A robot's hollow base has 200 V wiring inside and is open underneath. This part closes the opening before the base is bolted to its stand.

- The opening is 150 mm across. Round it lies a recess 178 mm across and 5 mm deep, measured up from the foot's underside.
- Six M4 threads in the recess floor, evenly spaced on a 164 mm circle.
- Nothing, screw heads included, may reach the foot's underside.
- It carries no load but must stay flat and keep out a 1 mm wire.
- Dry workshop air, with some oil mist. 1,000 a year.

A flat disc is enough, as nothing loads it. I laser-cut it from 2 mm DC01 and zinc-plate it against rust.

The depth settles the thickness. Two millimetres of plate and a button head of 2.2 mm use 4.2 of the 5 mm, so the heads stay 0.8 mm clear of the stand.

The disc is 177 mm across, which leaves 0.5 mm all round in the recess and laps the opening by 13.5 mm. Six holes of 4.5 mm take the M4 screws with room for the threads' position error.

The part in build123d (millimetres):

```python
"""Bottom plate. Its z = 0 is the face on the recess floor, 5 mm above the foot's underside; +z points down, to the stand."""

import math
from collections import namedtuple
from build123d import *

CUT = Mode.SUBTRACT
CENTRE = ((0, 0),)
PITCH = {2.5: 0.45, 3: 0.5, 4: 0.7, 5: 0.8, 6: 1, 8: 1.25, 10: 1.5, 12: 1.75}
CLEAR = {2.5: 2.9, 3: 3.4, 4: 4.5, 5: 5.5, 6: 6.6, 10: 11}
LEAD_IN = 0.4


def polar(r, angle, about=(0, 0)):
    return about[0] + r * math.cos(math.radians(angle)), about[1] + r * math.sin(math.radians(angle))


def bolt_circle(d, count, first=0, about=(0, 0)):
    return [polar(d / 2, first + 360 * k / count, about) for k in range(count)]


def point(axis, level, spot=(0, 0)):
    """A spot gives the other two of x, y, z, in that order."""
    k = "XYZ".index(axis[-1])
    return Vector(*spot[:k], level, *spot[k:])


def heading(way):
    return point(way, -1 if way[0] == "-" else 1)


def seat(way, level, spot=(0, 0), angle=0):
    """A place on a face: its z points out of the face, its x at that angle among the face's spots."""
    return Plane(point(way, level, spot), x_dir=point(way, 0, polar(1, angle)), z_dir=heading(way)).location


class Holes(namedtuple("Holes", "way level spots d depth kind turn", defaults=["plain", 0])):
    """Like holes in the face that looks that way, turned about z by turn. kind: plain, flat, reamed, bored, tapped, tapped flat or tapped through."""

    def seats(self, lift=0):
        return [Rot(0, 0, self.turn) * seat(self.way, self.level, s) * Pos(0, 0, lift) for s in self.spots]

    def threads(self):
        return [{"male": False, "d": self.d, "pitch": PITCH[self.d], "from": a.position, "to": b.position} for a, b in zip(self.seats(), self.seats(-self.depth))]

    @property
    def floor(self):
        return self.level + (self.depth if self.way[0] == "-" else -self.depth)

    @property
    def pilot(self):
        """Diameter and full depth of the drill that goes first."""
        if self.kind.startswith("tapped"):
            return round(self.d - PITCH[self.d] + 0.001, 1), self.depth + 2 * PITCH[self.d] * (self.kind != "tapped through")
        return (self.d - (0.2 if self.d > 4 else 0.1), self.depth + 1) if self.kind == "reamed" else (self.d, self.depth)


def circles(d, spots=CENTRE):
    with BuildSketch(mode=Mode.PRIVATE) as s:
        with Locations(*spots):
            Circle(d / 2)
    return s.sketch


def polygon(points):
    """Corners (u, v), or (u, v, radius) where they are rounded."""
    with BuildSketch(mode=Mode.PRIVATE) as s:
        with BuildLine():
            Polyline(*[p[:2] for p in points], close=True)
        make_face()
        for u, v, r in (p for p in points if any(p[2:])):
            fillet(s.vertices().sort_by_distance((u, v, 0))[0], r)
    return s.sketch


def drill(*patterns, at=Location()):
    tools = []
    for h in patterns:
        (d, deep), r = h.pilot, h.d / 2
        outline = [(0, 0), *([(r + LEAD_IN, 0), (r, -LEAD_IN)] if h.kind == "bored" else [(r, 0)]), (r, -h.depth)]
        outline += [(d / 2, -h.depth), (d / 2, -deep), (0, -deep - 0.3 * d * (h.kind != "tapped flat"))] if deep > h.depth else [(0, -h.depth)]
        tool = revolve(Plane.XZ * polygon(outline), Axis.Z, mode=Mode.PRIVATE).solid()
        tools += [at * place * Rot(0, 0, 97) * tool for place in h.seats()]
    add(tools, mode=CUT, clean=False)


BOTTOM_PLATE = 2
bottom_recess = Holes("-Z", 0, CENTRE, 178, 5, "flat")
bottom_taps = Holes("-Z", bottom_recess.depth, bolt_circle(164, 6, 30), 4, 8, "tapped through")


def blank(outline, *openings):
    with BuildSketch(mode=Mode.PRIVATE) as s:
        add(outline)
        for opening in openings:
            add(opening, mode=CUT)
    return s.sketch


def plate(sketch, thickness, *patterns):
    with BuildPart() as p:
        extrude(sketch, amount=thickness, dir=heading("+Z"))
        if patterns:
            drill(*patterns)
    return p.part


def bottom_plate_blank():
    return blank(circles(bottom_recess.d - 1), circles(CLEAR[4], bottom_taps.spots))


result = plate(bottom_plate_blank(), BOTTOM_PLATE)
```
